Inside a pump's bearing column, which has a 90 mm bore, a motor core and a magnet core must be held 16 mm apart, on each side of the motor; that takes 800 spacers a year. The cores are 89.96 mm across. From the motor core's face, windings up to 68 mm across stand out 10 mm, and next to one of the magnet cores leads run round between 75 and 82 mm diameter. The stack is slid in as one and then cast in resin, there is vacuum instead of air, and stray flux must not pass from one core to the other.

A plain ring does this, 16 mm long. Its 82 mm bore leaves the leads their whole lane and clears the windings by 7 mm all round. The outside is 89.9 mm, 0.05 mm free in radius, slightly looser than the cores, so the cores do the centring and the ring can't bind as the stack slides in.

Steel would bridge the magnetic fields of the two cores. I choose 6061 aluminium, which is not magnetic and also helps to carry heat from the resin to the column wall where no air can. The ring is turned from tube with a wall just under 4 mm, faced square because its length sets the cores' places, and its edges are broken by 0.3 mm.

CAD program (CadQuery, mm):

```python
"""Long column ring."""

import cadquery as cq

EDGE = 0.3
PLAY = 0.05
CORE_R = 45
LEDGE_R = 41
LONG_H = 16


inner = LEDGE_R
outer = CORE_R - PLAY
height = LONG_H
edge = EDGE

result = (
    cq.Workplane("XY")
    .circle(outer)
    .circle(inner)
    .extrude(height)
    .edges("%CIRCLE")
    .chamfer(edge)
)
```
